When a cryopump warms up, the gas it has caught must escape through a spring-loaded valve. You are designing the valve's body: it connects the relief tube, offers the seat and holds the cap. We need 400 a year.

Distances run along the valve's axis from the seat.

- Behind the seat comes a stainless 304 tube, 14 mm outside and 11 mm inside.
- On the seat lies a poppet 23 mm across. Its O-ring seals on a 16 mm circle, and it lifts 2.5 mm.
- The cap has an M30 x 1 plug, 8 mm long, and a 40 mm rim that must rest on the body 17 mm from the seat. It also guides the poppet, so its thread must be true to the seat.

The valve starts to open at 14 kPa, and the pressure must stay below 20 kPa, so the passage round the poppet should not throttle. At other times the tube side is at 1e-8 mbar and the outside at 1 bar. The cap comes off when the seat is wiped.

The seat has to be smooth, flat and square to the thread, since the cap guides the poppet. So the body is turned from 304 bar, with seat and thread cut in one chucking. The same steel welds to the tube.

The seat is a flat floor round an 11 mm hole, equal to the tube's bore. From the hole's edge to the sealing circle is 2.5 mm of land. Behind it, a 14.2 mm socket takes the tube 5 mm deep and stops it 2 mm short of the seat. The weld at the socket's mouth is then 7 mm away from the sealing face.

Above the seat the chamber is 29 mm wide, the core size of the thread. Round the poppet this leaves π/4 x (29² - 23²) = 245 mm², against 95 mm² in the inlet hole.

M30 x 1 runs 10 mm deep, so the 8 mm plug never reaches its end. The outside is 40 mm, like the cap's rim, and the length 17 + 7 = 24 mm.

The part in OpenSCAD (millimetres):

```openscad
// Relief body. z = 0 is the end face with the tube's socket; the seat lies at z = 7 and faces +z, towards the cap.

$fn = 96;

WELD_GAP = 0.2;
ELBOW_D = 14;
ELBOW_WALL = 1.5;
RELIEF_D = 40;
RELIEF_L = 24;
RELIEF_SOCKET = 5;
RELIEF_SEAT = 7;
RELIEF_THREAD = [30, 1];
RELIEF_TAPPED = 10;
CHAMFER = 0.5;
eps = 0.01;

module disc(d, z0, z1) {
    translate([0, 0, z0])
        cylinder(d = d, h = z1 - z0);
}

difference() {
    hull() {
        disc(RELIEF_D - 2 * CHAMFER, 0, RELIEF_L);
        disc(RELIEF_D, CHAMFER, RELIEF_L - CHAMFER);
    }
    disc(ELBOW_D + WELD_GAP, -eps, RELIEF_SOCKET);
    disc(ELBOW_D - 2 * ELBOW_WALL, -eps, RELIEF_SEAT + eps);
    disc(RELIEF_THREAD[0] - RELIEF_THREAD[1], RELIEF_SEAT, RELIEF_L + eps);
    disc(RELIEF_THREAD[0], RELIEF_L - RELIEF_TAPPED, RELIEF_L + eps);
}
```
